- Holds the vacuum and air valves of a suction gripper, close behind it on the moving arm. Keep it compact.
- Datum: middle of the back face, y upward.
- It hangs by its top from two brackets at x = ±70 mm. Each has two M6 threads, 64 mm apart in depth. The 41 mm arm tube that carries the brackets runs along x, midway between the threads in depth and 23 mm above the box.
- Contents, width x height x depth, on pairs of M4 screws spaced along x: valve manifold 112 x 110 x 51 (70 apart), selector valve 36 x 59 x 40 (22), ejector 70 x 64 x 36 (40), vacuum valve 84 x 26 x 30 (40), filter 48 x 90 x 44 (30).
- A 120 x 110 mm relay board stands on M3 posts at 110 x 100 mm.
- One 20 mm conduit enters from above through an M32 gland. Loose hoses leave below through two grommets for 30 mm holes.
- A lid, made to suit, covers the open front, with four M4 screws.
- Hand-guided motion, indoors. 30 per year.

Everything mounts on one back sheet, so the box can be wired with its front open. It is 1.9 mm DC01, laser-cut, folded and powder coated.

The relay board and the vacuum valve stand side by side and take 204 mm, so the box is 230 mm wide, 226 mm inside. Board above manifold, and ejector, valve and filter in a second column, give 270 mm of height. The 136 mm depth leaves room for hoses to bend over the 51 mm manifold.

The top wall carries the weight through four 6.6 mm holes. They lie 38 and 102 mm from the back, centred on the 140 mm depth of the closed box. The 32.3 mm conduit hole sits between the two brackets, 30 mm from the back, so its nut clears the bend and the gland, 35 mm high, passes behind the arm tube with 3 mm to spare. Hoses leave through two 30 mm holes in the bottom. Rivet nuts near the rim take the lid.

The model, in CadQuery:

```python
"""Valve box."""

import cadquery as cq

CASE_T = 1.9
CLEARANCE = {3: 3.4, 4: 4.5, 5: 5.5, 6: 6.6, 8: 9, 10: 11, 12: 13.5, 16: 17.5, 20: 22}  # ISO 273 medium
CASE_W, CASE_H, CASE_DEEP, CASE_OVER = 230, 270, 136, 140
GROMMET_HOLE = 30
CORNER_GAP = 0.5
CONDUIT_GLAND = (32, 1.5)
RIVET_NUT_D, RIVET_NUT_EDGE = 6, 12  # M4
BOARD_HOLES = (110, 100)


def channel(plane, wide, long, deep, t):
    """A base with two sides folded up at an inner radius of one thickness."""
    return (
        cq.Workplane(plane)
        .moveTo(-wide / 2, deep)
        .lineTo(-wide / 2, 2 * t)
        .tangentArcPoint((2 * t, -2 * t))
        .lineTo(wide / 2 - 2 * t, 0)
        .tangentArcPoint((2 * t, 2 * t))
        .lineTo(wide / 2, deep)
        .lineTo(wide / 2 - t, deep)
        .lineTo(wide / 2 - t, 2 * t)
        .tangentArcPoint((-t, -t))
        .lineTo(2 * t - wide / 2, t)
        .tangentArcPoint((-t, t))
        .lineTo(t - wide / 2, deep)
        .close()
        .extrude(long / 2 - 2 * t, both=True)
    )


def fold_tray(w, h, deep, t):
    """A tray with its base on z = 0 and four sides folded up at a radius of one thickness; the sides on x cover the corners."""
    upright = cq.Workplane("XY", origin=(0, 0, 2 * t))
    x_sides = upright.pushPoints([((w - t) / 2, 0), ((t - w) / 2, 0)]).rect(t, h).extrude(deep - 2 * t)
    y_sides = (
        upright.pushPoints([(0, (h - t) / 2), (0, (t - h) / 2)])
        .rect(w - 2 * (t + CORNER_GAP), t)
        .extrude(deep - 2 * t)
    )
    return channel("XZ", w, h, deep, t).union(channel("YZ", h, w, deep, t)).union(x_sides).union(y_sides)


VALVE_UNITS = {
    "Valve manifold": [(-55, -55, 70)], "Selector valve": [(19, -75, 22)], "Ejector": [(65, 70, 40)], "Vacuum valve": [(65, 15, 40)], "Vacuum filter": [(65, -50, 30)]}
BOARD_AT, HANGER_X, HANGER_BOLTS = (-45, 63), (-70, 70), 64

# Screw holes in the base for the units on it: (x, y, distance between their two screws)
unit_points = [(x + i * apart / 2, y) for row in VALVE_UNITS.values() for x, y, apart in row for i in (-1, 1)]
hanger_points = [(x, CASE_OVER / 2 + j * HANGER_BOLTS / 2) for x in HANGER_X for j in (-1, 1)]

base = cq.Workplane("XY")
back = cq.Workplane("XZ", origin=(0, CASE_H / 2, 0))
front = cq.Workplane("XZ", origin=(0, -CASE_H / 2, 0))

# Holes for the lid's rivet nuts, through both sides on x
rivet_nuts = (
    cq.Workplane("YZ", origin=(0, 0, CASE_DEEP - RIVET_NUT_EDGE))
    .pushPoints([((40 - CASE_H) / 2, 0), ((CASE_H - 40) / 2, 0)])
    .circle(RIVET_NUT_D / 2)
    .extrude(CASE_W / 2, both=True)
)
valve_mount = back.pushPoints(hanger_points).circle(CLEARANCE[6] / 2).extrude(CASE_T)
board_mount = (
    base.center(*BOARD_AT)
    .rarray(*BOARD_HOLES, 2, 2)
    .circle(CLEARANCE[3] / 2)
    .extrude(CASE_T)
)
unit_holes = base.pushPoints(unit_points).circle(CLEARANCE[4] / 2).extrude(CASE_T)
valve_inlet = back.pushPoints([(20, 30)]).circle((CONDUIT_GLAND[0] + 0.3) / 2).extrude(CASE_T)
valve_ways = front.pushPoints([(-60, 75), (50, 95)]).circle(GROMMET_HOLE / 2).extrude(-CASE_T)

result = (
    fold_tray(CASE_W, CASE_H, CASE_DEEP, CASE_T)
    .cut(rivet_nuts)
    .cut(valve_mount)
    .cut(board_mount)
    .cut(unit_holes)
    .cut(valve_inlet)
    .cut(valve_ways)
)
```
